The back of an octagonal sound cover needs its sheet wall. The cover measures 550 mm across flats outside, its centre lies 22 mm to the right of the bowl's axis, seen from the front, and its top is 530 mm above the deck. A front wall closes the other sides and ends at the middle of the two slanted faces that adjoin the back face.

Inside, at the bottom, a steel ring 8 mm thick lies on the deck, 546.8 mm across flats; its lowest 5 mm must stay uncovered outside. A narrow ledge of the same outside size sits inside, 513 mm up. Foam is glued to the inner faces. The wall carries only the lid's 15 N and the push of a hand. There are no openings on this side, and 60 are needed a year.

Three flats at 45 degrees call for one sheet with two folds: the full back face, 228 mm wide, and half a face on either side. I use 1.5 mm DC01, laser cut and folded to a 1.5 mm inside radius. The inner faces then measure 547 mm across flats, and ring and ledge slip in with 0.1 mm a side.

Ending at mid-face puts both seams to the front wall on flat sheet, where a butt weld is easy to hold in line and to dress. A seam at a corner would have to follow the bend.

The sheet runs from 5 to 530 mm above the deck. The bare edge of the ring below it leaves a corner for the weld, and the painted edge doesn't rub on the deck. The cut edges are brushed to a 0.3 mm break, and the sheet is painted with the finished cover.

CAD program (build123d, mm):

```python
"""Rear shell."""

import math
from build123d import *

SHEET_BREAK = 0.3
COVER_R, COVER_H, COVER_LIFT, SHEET, BEND_R = 275, 530, 5, 1.5, 1.5
REAR_FACES = (45, 90, 135)


def polar(r, angle, x=0, y=0):
    return (x + r * math.cos(math.radians(angle)), y + r * math.sin(math.radians(angle)))


def spot(place, x=0, y=0, z=0):
    return tuple((place * Pos(x, y, z)).position)


def folded_band(faces, first, last, out=0):
    """Section of a sheet that follows some faces of the shell, from a place along the first face to one along the last."""
    r = COVER_R + out
    lines = [[spot(Rot(0, 0, faces[0]), side, first)[:2], *[polar(side / math.cos(math.pi / 8), f + 22.5) for f in faces[:-1]], spot(Rot(0, 0, faces[-1]), side, last)[:2]] for side in (r, r - SHEET)]
    with BuildSketch() as band:
        with BuildLine():
            FilletPolyline(*lines[0], radius=BEND_R + SHEET + out)
            FilletPolyline(*lines[1], radius=BEND_R + out)
            Line(lines[0][0], lines[1][0])
            Line(lines[0][-1], lines[1][-1])
        make_face()
    return band.sketch


def shell(faces):
    with BuildPart() as sheet:
        with BuildSketch(Plane.XY.offset(COVER_LIFT)):
            add(folded_band(faces, 0, 0))
        extrude(amount=COVER_H - COVER_LIFT)
    return sheet.part


def cut_edges(sheet):
    """The edges at which a sheet's two sides meet its cut faces."""
    across = sheet.edges().filter_by(lambda edge: abs(edge.length - SHEET) < 0.01)
    return [edge for face in sheet.faces() if set(face.edges()) & set(across) for edge in face.edges() if edge not in across]


with BuildPart() as rear:
    add(shell(REAR_FACES))
    chamfer(cut_edges(rear), SHEET_BREAK)

result = rear.part
```
